Six of these heads strike a music box's leather drum skin and six its wooden castanet, so 720 are needed a year. Each is carried by an upright 1.6 mm brass wire whose axis rests 10 mm in front of the struck face; the wires stand 5.4 mm apart and the drum's rim is 1 mm proud of its skin. A light spring throws the head forward, and it must rest about 0.5 mm clear of the face, so that the sound isn't choked.

Neighbours 5.4 mm apart must not touch, so the head is a slim rod 3.5 mm across, which leaves 1.9 mm between heads. It is 12 mm long: 9.5 mm reaches forward from the wire to rest 0.5 mm off the face, and 2.5 mm lies behind. At rest the wire itself is 8.2 mm clear of the drum's rim.

It is turned from brass C360 and weighs about 0.9 g. The striking end is rounded to 1.5 mm, nearly a dome, so that no edge cuts the leather.

A 1.65 mm cross hole goes right through, with 0.9 mm of brass on each side. The wire is soldered along the full 3.5 mm, with 0.05 mm of room for solder.

CAD program (OpenSCAD, mm):

```openscad
// Beater, drawn standing on its back end: +Z points forward to the struck face,
// and the upright wire's hole lies along Y.

$fn = 96;

PLAY = 0.05;
BEATER_L = 12;
STEM_D = 1.6;

SOLDER_D = STEM_D + PLAY;
BEATER_R = 1.75;
BOTTOM_R = 0.8;
TOP_R = 1.5;

// Points of a quarter circle, counterclockwise from angle start
function quarter_arc(center, r, start, steps = $fn / 4) = [
    for (i = [0 : steps])
        let (a = start + 90 * i / steps)
        center + r * [cos(a), sin(a)]
];

module head() {
    rotate_extrude()
        polygon(concat(
            [[0, 0]],
            quarter_arc([BEATER_R - BOTTOM_R, BOTTOM_R], BOTTOM_R, -90),
            quarter_arc([BEATER_R - TOP_R, BEATER_L - TOP_R], TOP_R, 0),
            [[0, BEATER_L]]
        ));
}

module solder_hole() {
    translate([0, 0, 2.5])
        rotate([90, 0, 0])
            cylinder(h = 4, d = SOLDER_D, center = true);
}

module beater() {
    difference() {
        head();
        solder_hole();
    }
}

beater();
```
